A motor drive has to hang beside a stand's column, with its cables held close by. Datum: centre line of the column's rear face, x to the right, z from the drive's underside.

The column is a weldable 60.3 mm square tube. The drive in its sheet hood weighs 1.7 kg and is centred on x = 213. It is 110 mm wide across the hood's skirts, which end 136 mm above its underside, and 100 mm wide below them. Its front is 115 mm forward of the column's rear face. Its back is level with the column's rear face, with two 5.5 mm holes at x = 175 and 251, z = 8, for M5 screws and nuts.

Cable clips with 5.5 mm holes go at (66, −1), (112, 2) and (138, −10), and an M5 earth stud at (140, 5). Spare cord is tied up at x = 157 and 170, z = −10.

Keys are pressed with up to 5 N, and the drive shouldn't visibly move. Its lower right corner needs shielding from knocks. 400 a year.

Column and drive share one rear plane, so a flat strip across both backs joins them without packing. It is S235, lasered, bent once and welded to the column.

The strip is 36 mm high and 6.35 mm thick. The drive's 17 N, 183 mm out from the column's side, gives 3.1 N m and about 2 MPa. A 5 N key press bends and twists the strip by less than 0.2 mm at the drive. The thickness really earns its place in the threads: clips and earth stud screw straight into four M5 holes.

Four 5.5 mm holes take the drive's two screws and the cord ties. Past the drive, the strip turns forward for 120 mm, 1 mm outside the hood's skirts, so a knock from the side meets steel first along that length. This brings the steel 5 mm ahead of the drive's front. A 90 mm leg would stop 25 mm short of it and leave the front of that corner bare. The bend's inside radius is 6.5 mm, about one thickness, and the free end's corners are rounded to 4 mm.

CAD program (build123d, mm):

```python
"""Arm. The origin is on the centre line of the column's rear face, at the strip's mid-height, 1 mm below the drive's underside. Seen from the front, +X is to the right; -Y is forward."""

from build123d import *

CLEAR = {4: 4.5, 5: 5.5, 6: 6.6, 8: 9, 10: 11}
CORNER_R = 4
TUBE = 60.325
INV_H = 146
INV_X = 213
INV_Z = 490
INV_SCREWS = [(x, z) for z in (8, INV_H + 9) for x in (-38, 38)]  # through holes in the heat sink's foot
ARM_T, ARM_R, ARM_H, ARM_Z, ARM_REACH, ARM_RETURN = 6.35, 6.5, 36, 489, 269, 120
ARM_TAPS = CONDUIT_TAP, CABLE_TAP, EARTH_TAP, CORD_TAP = [(66, 0), (112, 3), (140, 6), (138, -9)]
TIE_HOLES = [(157, -9), (170, -9)]


def strip(points, thickness, radius):
    """Section of a bent strip, from its centre line and inside radius."""
    with BuildSketch(mode=Mode.PRIVATE) as section:
        with BuildLine():
            FilletPolyline(*points, radius=radius + thickness / 2)
        trace(line_width=thickness)
    return section.sketch


ARM_LINE = [(-TUBE / 2, ARM_T / 2), (ARM_REACH + ARM_T / 2, ARM_T / 2), (ARM_REACH + ARM_T / 2, -ARM_RETURN)]
ARM_SCREWS = [(INV_X + x, INV_Z + z - ARM_Z) for x, z in INV_SCREWS[:2]]

with BuildPart() as arm:
    with BuildSketch():
        add(strip(ARM_LINE, ARM_T, ARM_R))
    extrude(amount=ARM_H / 2, both=True)
    fillet(arm.edges().group_by(Axis.Y)[0].filter_by(Axis.X), CORNER_R)
    with BuildSketch(Plane.XZ):
        with Locations(*ARM_SCREWS, *TIE_HOLES):
            Circle(CLEAR[5] / 2)
        with Locations(*ARM_TAPS):
            Circle(2.5)
    extrude(amount=-ARM_T, mode=Mode.SUBTRACT)

result = arm.part
```
